Staff push a 98 kg robot cart through clinic corridors, and need something to hold at its back.

1. It is carried by a horizontal steel plate, 3 mm thick and 100 mm wide, centred on the cart. The plate ends 352 mm behind the cart's middle; everything forward of 300 mm on it is taken by a screen.
2. Four M6 screw heads stand on the plate, 16 mm to each side of the middle, at 309 and 343 mm.
3. It must offer room for two hands side by side, with at least 40 mm for fingers in front of the grip.
4. Someone may lean on the middle of the grip with 300 N downward.
5. It stays within 430 mm of the cart's middle and 350 mm overall width.
6. No open tube ends or sharp edges. 300 a year.

Two hands side by side want about 200 mm of straight grip, so the bar is 220 mm long. A single S235 tube, 20 × 1.5 mm, makes the whole handle: it is bent into a flat loop with two half turns of R40, and both ends come back over the plate and are welded there.

The ends lie 326 mm behind the middle, between the two rows of screw heads. They stop 30 mm apart, and plugs close them. The grip's axis is then at 406 mm, which leaves 44 mm for fingers behind the plate. Overall the loop is 320 mm wide.

Leaning puts 150 N on each half. Even if all of it acted at the loop's full 150 mm half width, 22.5 Nm over 0.375 cm³ would give 60 MPa, a quarter of the yield stress.

The model, in build123d:

```python
"""Handle. A flat loop of tube with a bar for two hands; both its ends are welded onto the plate. y runs backward from the cart's middle; z = 0 is the tube's axis, 10 above the plate."""

from build123d import *

HANDLE, HANDLE_GRIP, HANDLE_BEND, HANDLE_GAP, HANDLE_Y = (20, 1.5), 220, 40, 30, 326  # the straight bar's length, the bends' radius, the gap between the tube's ends

(d, wall), half, bar = HANDLE, HANDLE_GRIP / 2, HANDLE_Y + 2 * HANDLE_BEND
with BuildPart() as part:
    with BuildLine() as path:
        Line((HANDLE_GAP / 2, HANDLE_Y), (half, HANDLE_Y))
        CenterArc((half, HANDLE_Y + HANDLE_BEND), HANDLE_BEND, -90, 180)
        Line((half, bar), (-half, bar))
        CenterArc((-half, HANDLE_Y + HANDLE_BEND), HANDLE_BEND, 90, 180)
        Line((-half, HANDLE_Y), (-HANDLE_GAP / 2, HANDLE_Y))
    with BuildSketch(Plane.YZ.offset(HANDLE_GAP / 2)):
        with Locations((HANDLE_Y, 0)):
            Circle(d / 2)
            Circle(d / 2 - wall, mode=Mode.SUBTRACT)
    sweep(path=path.line)

result = part.part
```
